- One of two side walls of a robot's forearm, a welded box that carries blast nozzles.
- Datum: the elbow axis, with the forearm's middle line running out from it.
- A root plate, 120 mm high and centred on the line, closes the box 190 mm out.
- A wrist gear stands on the floor 738 mm out, on a seat 108 mm across. The floor's inner face must lie 77 mm below the line there; the floor is 5 mm thick and can be bent.
- The wrist drive is lowered in from above, anywhere beyond 490 mm. A removable hood then closes on a flat sill, whose underside is 10 mm above the line.
- The hood's skirt is held to this wall by two M5 screws, 697 and 785 mm out and 48 below the line.
- The inner face of the hood's end stands 805 mm out, and needs 3 mm of play.
- Load: 400 N m of bending at the root, shared by both walls.
- 20 a year.

This wall has two jobs along its length. Near the elbow it is a beam, and at the wrist it is the side of an open tray.

From 190 to 490 mm it keeps the root plate's full 120 mm. Half the load, 200 N m, bends a 5 mm wall there at 200 000 / 12 000 = 17 MPa. At 490 mm the upper edge steps down to 10 mm above the line, so the wrist drive can come in from above and the sill has a straight edge to lie on.

The lower edge drops from 60 to 82 mm below the line between 535 and 640 mm. That gives the gear its depth, with a flat stretch longer than the seat, while the floor follows with two gentle bends.

S355 plate, 5 mm thick, is laser cut in one piece, 612 mm long. The two M5 holes are tapped after welding, and the edges are broken 0.2 mm.

The part in build123d (millimetres):

```python
"""Forearm near side."""

from build123d import *

EDGE_BREAK = 0.2  # on cut edges that a hand meets, where the piece is too large to tumble
SHEET = 2
FORE_H = 120
FORE_T = 5
FORE_ROOT = 190
FORE_SEAM = 490
KEEL_FROM = 535
FORE_FLARE = 640
FORE_END = 807
WRIST_H = 164
WRIST_SCREWS = [(697, -48), (785, -48)]
NOSE_PLAY = 3
SILL_W = 10
ON_TOP = (Align.CENTER, Align.CENTER, Align.MAX)


def drilled(d, depth, face, points=((0, 0),)):
    """Holes from a face, against its z."""
    with Locations(*[face * Pos(*point) for point in points]):
        Cylinder(d / 2, depth, align=ON_TOP, mode=Mode.SUBTRACT)


def break_edges(piece, inside=False):
    """Chamfer the outlines of its lowest and its highest face; with inside, chamfer their openings too."""
    ends = piece.faces().filter_by(Plane.XY).sort_by(Axis.Z)
    chamfer([edge for face in (ends[0], ends[-1]) for edge in (face if inside else face.outer_wire()).edges()], EDGE_BREAK)


KEEL = [(KEEL_FROM, -FORE_H / 2), (FORE_FLARE, -WRIST_H / 2), (FORE_END - SHEET - NOSE_PLAY, -WRIST_H / 2)]
NOSE_U = KEEL[-1][0]


def forearm_side_outline():
    with BuildSketch() as outline:
        Polygon((FORE_ROOT, -FORE_H / 2), *KEEL, (NOSE_U, SILL_W), (FORE_SEAM, SILL_W), (FORE_SEAM, FORE_H / 2), (FORE_ROOT, FORE_H / 2), align=None)
    return outline.sketch


with BuildPart() as side:
    extrude(forearm_side_outline(), FORE_T)
    drilled(5, FORE_T, Pos(0, 0, FORE_T), WRIST_SCREWS)
    break_edges(side)

result = side.part
```
